This is the front and sides of the cabinet behind two pull-out woks. Datum: machine centre, front panel face, counter. The cabinet's front is at y 188, its sides at x ±251, its top at z 441, and a flat rear panel closes it at y 467.

The woks sit at x ±125 and their rear walls reach under the front. Each wall is 210 mm wide, 306 high at its corners and 322 at its crown, and slides out forward. Above each, six M5 hose fittings pass through at 11.6, 34.6 and 57.0 mm to either side of the wok's middle, z 353.6, 350.5 and 344.5.

The cabinet fits over a base pan, which takes an M6 screw through each side at y 442, z 51.5, and M4 screws through the rear edges at x ±238, z 55 and 141. A drip tray inside takes M4 screws at x ±238, z 352 in the rear and at x ±16, z 345 in front. The deck round the woks is held to the front by a 3.5 mm tapping screw at x 0, z 295.

A 22 mm switch for 220 V mains goes in the right side at y 396, z 229. M4 posts on top at x ±238, y 280 and 440, carry a shelf with 40 N; a display of about 20 N hangs in front, partly on M4 screws at x ±141, z 431. Steam and sauce reach the outside. Build 400 a year.

The loads are small and the surface is washed daily, so I choose 1 mm 304, laser-cut, bent and brushed.

The front stops at z 282, with only an 8 mm strip down each side below that, since the woks fill the space. Each mouth is 214 mm wide, with corners at 309 and a crown at 331. That clears the wok's rear wall by 2 mm at the sides, 3 at the corners and 9 at the crown, and leaves 36 mm of sheet between the mouths.

Top edges turn inward, 16 mm in front and 22 at the sides. They stiffen the open top and hold self-clinching nuts for the posts. The rear edges turn in 22 mm as well and take the rear panel's screws. The hose holes are 5.5 mm. A hole in the left rear return takes an earth stud, because the side switch carries mains.

The part in FreeCAD (millimetres):

```python
"""Tower shell."""

import math
import FreeCAD as App
import Part
from FreeCAD import Vector

LIGHT = 0.8
SKIN = 1.0
CLEAR = {3: 3.4, 4: 4.5, 5: 5.5, 6: 6.6, 8: 9}  # clearance holes by thread
CLINCH = {4: (5.4, 7.9, 2), 6: (8.7, 11, 4)}  # self-clinching nuts by thread: shank, body, height
HALF, DEPTH, FLOOR = 251, 468, 38  # half width, depth, underside
FACE = 188  # the tower's front
BACK = DEPTH - LIGHT - SKIN  # inside of the tower's rear returns
DECK_SCREW_Z, TOWER_SCREWS = 295, [(s * 16, FACE, 345) for s in (-1, 1)]
SILL, MOUTH_CORNER, MOUTH_CROWN = 282, 309, 331  # of the tower's face, behind the woks
TOWER_Z = 441
RETURN = 22  # inward flanges, measured over the bend; the front one is 6 shorter
PAN_RIM = 64
CORNER_YS = (20, 442)
CORNER_Z = 51.5
EDGE_X = 238  # screws of the rear panel and posts of the shelf
REAR_ZS = (55, 141, 352, 425)  # into pan, pan, drip tray and tower
PILLAR_YS = (280, 440)
SWITCH_AT = (HALF, 396, 229)
HOOD_SCREWS = [(s * 141, FACE, z) for s in (-1, 1) for z in (431, 477)]
WOK_XS = (-125, 125)
LID_X = 106
ARC_TOP = 361
ARC_R = 182
ARC_STEP = 3.8
NOZZLE_R = ARC_R - 7
NOZZLES = [(NOZZLE_R * math.sin(math.radians(a)), ARC_TOP - ARC_R + NOZZLE_R * math.cos(math.radians(a))) for a in [(2 * j - 5) * ARC_STEP for j in range(6)]]
BOND_Z = 400
X, Y, Z = Vector(1, 0, 0), Vector(0, 1, 0), Vector(0, 0, 1)


def holes(d, way, points, length=5):
    return [Part.makeCylinder(d / 2, length, Vector(p) - way * (length / 2), way) for p in points]


def wall(way, *corners):
    """A flat sheet with these corners on its inside, facing that way."""
    points = [Vector(p) for p in corners]
    return Part.Face(Part.makePolygon(points + points[:1])).extrude(way * SKIN)


def fold(a, b, way):
    """Bends the sheet that faces that way inward by 90 degrees, from the edge a-b of its inside."""
    a, b = Vector(a), Vector(b)
    section = Part.Face(Part.makePolygon([a, b, b + way * SKIN, a + way * SKIN, a]))
    return section.revolve(a - way * SKIN, a - b, 90)


def flange(a, b, way, length, mitres=(0, 0)):
    """A bend and the flat leg beyond it."""
    a, b = Vector(a), Vector(b)
    along = (b - a).normalize()
    out = way.cross(along)
    start, stop = a + (out - way) * SKIN, b + (out - way) * SKIN
    leg = wall(
        out,
        start,
        stop,
        stop - (way + along * mitres[1]) * length,
        start - (way - along * mitres[0]) * length,
    )
    return [fold(a, b, way), leg]


BARBS = [(c + x, FACE, z) for c in WOK_XS for x, z in NOZZLES]

face, x, top, end = FACE + SKIN, HALF - 2 * SKIN, TOWER_Z - 2 * SKIN, BACK - SKIN
leg, foot, c, mouth = HALF - 8, PAN_RIM + 2, WOK_XS[1], LID_X + 1

front = wall(-Y, (0, face, SILL), (leg, face, SILL), (leg, face, foot), (x, face, foot), (x, face, top), (0, face, top))
# the wok's rear end passes under the face
left, right = Vector(c - mouth, face, MOUTH_CORNER), Vector(c + mouth, face, MOUTH_CORNER)
sides = Part.makePolygon([left, Vector(c - mouth, face, SILL), Vector(c + mouth, face, SILL), right])
crown = Part.Arc(right, Vector(c, face, MOUTH_CROWN), left).toShape()
front = front.cut(Part.Face(Part.Wire(sides.Edges + [crown])).extrude(-Y * SKIN))

side = HALF - SKIN
y = FACE + 2 * SKIN
sheets = [fold((x, face, top), (x, face, foot), -Y)]
sheets.append(wall(X, *[(side, *p) for p in ((y, top), (end, top), (end, FLOOR), (FACE, FLOOR), (FACE, foot - 1.2), (y, foot - 1.2))]))
sheets += flange((0, face, top), (x - 0.3, face, top), -Y, RETURN - 8, mitres=(0, 1))
sheets += flange((side, y + 0.3, top), (side, end, top), X, RETURN - 2, mitres=(1, 0))
sheets += flange((side, end, top), (side, end, FLOOR), X, RETURN - 2)
half = front.multiFuse(sheets)

cuts = holes(CLEAR[6], X, [(HALF, CORNER_YS[1], CORNER_Z)])
cuts += holes(CLEAR[4], Y, [(EDGE_X, BACK, z) for z in REAR_ZS[:3]] + [HOOD_SCREWS[2], TOWER_SCREWS[1]])
cuts += holes(CLINCH[4][0], Y, [(EDGE_X, BACK, REAR_ZS[3])])
cuts += holes(CLINCH[4][0], Z, [(EDGE_X, pillar_y, TOWER_Z) for pillar_y in PILLAR_YS])
cuts += holes(CLEAR[5], Y, BARBS[6:])
half = half.cut(cuts)

shell = half.fuse(half.mirror(Vector(0, 0, 0), X)).removeSplitter()
cuts = holes(2.6, Y, [(0, FACE, DECK_SCREW_Z)])  # for a tapping screw
cuts += holes(22.2, X, [SWITCH_AT])
cuts += holes(5, Y, [(-EDGE_X, BACK, BOND_Z)])  # earth stud

result = shell.cut(cuts)
Part.show(result)
```
